A 7 kg pressure canister stands upright on a compressor's floor and needs a foot. Heights are from the floor, radii from the canister's axis.

- The canister ends below in a dome of 3 mm weldable steel. Its outside is a sphere of 140 mm radius centred 141.6 mm above the floor, with a small flat at the bottom that must stay 3 mm clear of the floor.
- Above the dome the canister is 152 mm across.
- Four M6 or 1/4 in bolts come up on a 172 mm circle, 90° apart. Sockets reach them from above, and the pattern may be turned by up to 4°.
- A hand may push the canister sideways with 200 N at 325 mm height.
- The foot may be 210 mm across.
- Dry indoor air; 3,000 a year.

The foot must reach from a flat floor to a dome that it can be welded to. I press it from 2 mm S235 sheet. A 100 mm hole meets the dome at 141.6 − √(140² − 50²) = 10.8 mm, so the sheet's centre is raised to that height by a 35° cone. Below this contact the dome curves away from the hole's edge and leaves an open groove for a weld from underneath.

The side push tips the canister with 200 × 325 = 65 N m. The foot pivots at its cone, and a bolt in line with the push holds about 290 N. With 12.5 mm from bolt to cone, and about 35 mm of sheet sharing the load, bending reaches roughly 150 MPa, two thirds of yield.

The four slots are 7 x 25 mm and let the foot turn by almost 5° on 1/4 in bolts. They are pierced after forming, so the press cannot distort them. The 190 mm rim leaves 5 mm of metal outside them.

The part in FreeCAD (millimetres):

```python
"""Base."""

import FreeCAD as App
import Part
from FreeCAD import Vector
from math import radians, sin, sqrt, tan

CROWN_R = 140
CROWN_FLAT_D = 40
FLOOR_GAP = 3  # under the lower dome
CROWN_Z = sqrt(CROWN_R**2 - (CROWN_FLAT_D / 2) ** 2)  # from the flat to the crown's centre
BASE_D, BASE_T = 190, 2
CONE_D, CONE_ANGLE, BASE_BEND_R = 147, 35, 4
SEAT_HOLE_D = 100  # the lower dome sits in it
SLOTS, SLOT_L, SLOT_W, SLOT_CIRCLE, SLOT_START = 4, 25, 7, 172, 60
BASE_H = FLOOR_GAP + CROWN_Z - sqrt(CROWN_R**2 - (SEAT_HOLE_D / 2) ** 2)


def bend(before, corner, after, r):
    """The arc that rounds a corner of the section."""
    u = (before - corner).normalize()
    v = (after - corner).normalize()
    half = u.getAngle(v) / 2
    middle = corner + (u + v).normalize() * (r / sin(half) - r)
    return Part.Arc(corner + u * (r / tan(half)), middle, corner + v * (r / tan(half)))


def base_form(lift, d):
    """The solid under the base's sheet, up to a surface lifted off its underside."""
    rise = BASE_H - BASE_T
    foot = CONE_D / 2 - (BASE_T - lift) * tan(radians(CONE_ANGLE / 2))
    top = foot - rise / tan(radians(CONE_ANGLE))
    axis_low = Vector(0, 0, -BASE_H)
    rim_low = Vector(d / 2, 0, -BASE_H)
    rim = Vector(d / 2, 0, lift)
    foot_corner = Vector(foot, 0, lift)
    top_corner = Vector(top, 0, rise + lift)
    axis_high = Vector(0, 0, rise + lift)
    foot_bend = bend(rim, foot_corner, top_corner, BASE_BEND_R + BASE_T - lift)
    top_bend = bend(foot_corner, top_corner, axis_high, BASE_BEND_R + lift)
    section = Part.Wire([
        Part.makeLine(axis_low, rim_low),
        Part.makeLine(rim_low, rim),
        Part.makeLine(rim, foot_bend.StartPoint),
        foot_bend.toShape(),
        Part.makeLine(foot_bend.EndPoint, top_bend.StartPoint),
        top_bend.toShape(),
        Part.makeLine(top_bend.EndPoint, axis_high),
        Part.makeLine(axis_high, axis_low),
    ])
    return Part.Face(section).revolve(Vector(0, 0, 0), Vector(0, 0, 1), 360)


def slot_cutters():
    r = SLOT_W / 2
    x = SLOT_CIRCLE / 2
    y = SLOT_L / 2 - r
    outline = Part.Wire([
        Part.makeLine(Vector(x + r, -y, 0), Vector(x + r, y, 0)),
        Part.Arc(Vector(x + r, y, 0), Vector(x, y + r, 0), Vector(x - r, y, 0)).toShape(),
        Part.makeLine(Vector(x - r, y, 0), Vector(x - r, -y, 0)),
        Part.Arc(Vector(x - r, -y, 0), Vector(x, -y - r, 0), Vector(x + r, -y, 0)).toShape(),
    ])
    slot = Part.Face(outline).extrude(Vector(0, 0, BASE_H))
    return [
        slot.rotated(Vector(0, 0, 0), Vector(0, 0, 1), SLOT_START + i * 360 / SLOTS)
        for i in range(SLOTS)
    ]


base = base_form(BASE_T, BASE_D).cut(base_form(0, BASE_D))
base = base.cut(Part.makeCylinder(SEAT_HOLE_D / 2, BASE_H))
for cutter in slot_cutters():
    base = base.cut(cutter)

result = base.removeSplitter()
Part.show(result)
```
